At the top of a laser welding head, light leaves a fibre and a lens makes it parallel. One block must hold both in line. Heights count from its lower joint, sideways positions from the beam.

- Below: a 66 mm square block with M5 threads on a 52 mm square. Two 4 mm dowels stand 5 mm out of it, at ±24 mm; their pitch may scatter.
- Lens cell: 40 mm in diameter, 20 mm high, standing on the joint. Focal length 50 mm, counted from 11.5 mm height. A 35 × 2 O-ring seals its top.
- Fibre socket: 25 mm spigot and four M4 on a 38 mm square. The fibre ends 9.5 mm above the underside of the socket's flange, under which lies a 2 mm shim pack.
- Small accessories are to be screwed to one side.
- No dust may reach the lens; 300 a year.

The optics set the height. The fibre's end belongs at 11.5 + 50 = 61.5 mm, so the socket's flange sits at 52 mm. Less 2 mm of shims, the block is 50 mm high.

It is milled from 6061-T6, 66 mm square like its neighbour. Lens seat and socket seat are bored in one set-up, because any offset between them tilts the beam. The lens seat is 21.6 mm deep: the cell, plus 1.6 mm that squeezes the 2 mm O-ring by a fifth. That ring shuts the gap round the cell. The socket's joint takes a second one, because its shims are loose metal rings, and dust could pass them to the lens: a 35 × 2.5 mm O-ring goes round the shim pack. The 2 mm gap squeezes it by a fifth. At 40 mm outside it lies clear within the four M4 screws, on the block's flat top, so it needs no groove.

Four M5 screws go down the corners. Counterbores 40 mm deep leave 10 mm under the heads, so short screws do. One dowel enters a round hole and locates the block. The other enters a slot with 0.3 mm of room each way, which takes up the scatter in pitch.

Six M4 threads on one side carry accessories. Four round-ended notches, 12 mm deep, cut the vertical edges.

The part in CadQuery (millimetres):

```python
"""Collimator block. The beam runs along z, and the lower joint lies at z = 25: take 25 off z for heights over the joint."""

import cadquery as cq

LEAD_IN = 0.5
DOWEL_FLOAT = 0.3  # the second dowel of a pair has so much room in its slot, toward the first and away from it
RING_GAP = 1.6
PITCH = {4: 0.7}
CLEAR = {5: 5.5}


def square_of(w, h=None):
    return [(a * w / 2, b * (h or w) / 2) for a, b in ((1, 1), (-1, 1), (-1, -1), (1, -1))]


def pair_of(w):
    return [(-w / 2, 0), (w / 2, 0)]


HEAD = 66
LENS_CELL = (40, 20)
LENS_SEAT = (LENS_CELL[0], LENS_CELL[1] + RING_GAP)
HEAD_Z = {"collimator": 75, "scanner": 25}  # top of each
CORNER_BOLTS = square_of(52)
FOCUS_SHIM = (25, 35, 2)  # a pack of DIN 988 rings under the fibre socket, chosen on the bench: 0.05 more lifts the focus by 2.8; a 35 x 2.5 O-ring round it keeps dust out
FIBRE_BOLTS = square_of(38)
STACK_DOWELS = {"scanner": pair_of(48)}
NOTCH_W = 10
NOTCH_X = 24
NOTCH_DEPTH = 12
COLLIMATOR_NOTCHES = (42,)

top = cq.Workplane("XY", origin=(0, 0, HEAD_Z["collimator"]))
joint = cq.Workplane("XY", origin=(0, 0, HEAD_Z["scanner"]))
near = cq.Workplane("XZ", origin=(0, -HEAD / 2, 0))

block = (
    joint.rect(HEAD, HEAD)
    .extrude(HEAD_Z["collimator"] - HEAD_Z["scanner"])
    .edges("|Z")
    .chamfer(3)
)

# lens cell seat
block = block.faces("<Z").workplane().cskHole(LENS_SEAT[0], LENS_SEAT[0] + 2 * LEAD_IN, 90, depth=LENS_SEAT[1])

# fibre socket seat
block = block.faces(">Z").workplane().cskHole(FOCUS_SHIM[0], FOCUS_SHIM[0] + 2 * LEAD_IN, 90)

# counterbores and screw holes
block = block.copyWorkplane(top).pushPoints(CORNER_BOLTS).cboreHole(CLEAR[5], 9.5, 40)

# The reamed dowel hole locates the piece, and the slot clocks it.
dowel_hole, dowel_slot = STACK_DOWELS["scanner"]
block = block.cut(joint.pushPoints([dowel_hole]).circle(4 / 2).extrude(5.5))
block = block.cut(joint.pushPoints([dowel_slot]).slot2D(4 + 2 * DOWEL_FLOAT, 4).extrude(5.5))

# fibre socket threads
block = (
    block.copyWorkplane(top)
    .pushPoints(FIBRE_BOLTS)
    .cboreHole(4 - PITCH[4], 4, 14, depth=14 + 2 * PITCH[4])
)

# accessory threads
block = (
    block.copyWorkplane(near)
    .pushPoints([(x, z) for x in (-18, 11, 18) for z in (51, 69)])
    .cboreHole(4 - PITCH[4], 4, 6, depth=6 + 2 * PITCH[4])
)

# notches
for z in COLLIMATOR_NOTCHES:
    notches = (
        near.pushPoints([(-(NOTCH_X + HEAD) / 2, z), ((NOTCH_X + HEAD) / 2, z)])
        .slot2D(HEAD - NOTCH_X + NOTCH_W, NOTCH_W)
        .extrude(-NOTCH_DEPTH)
    )
    block = block.cut(notches).cut(notches.mirror("XZ"))

result = block
```
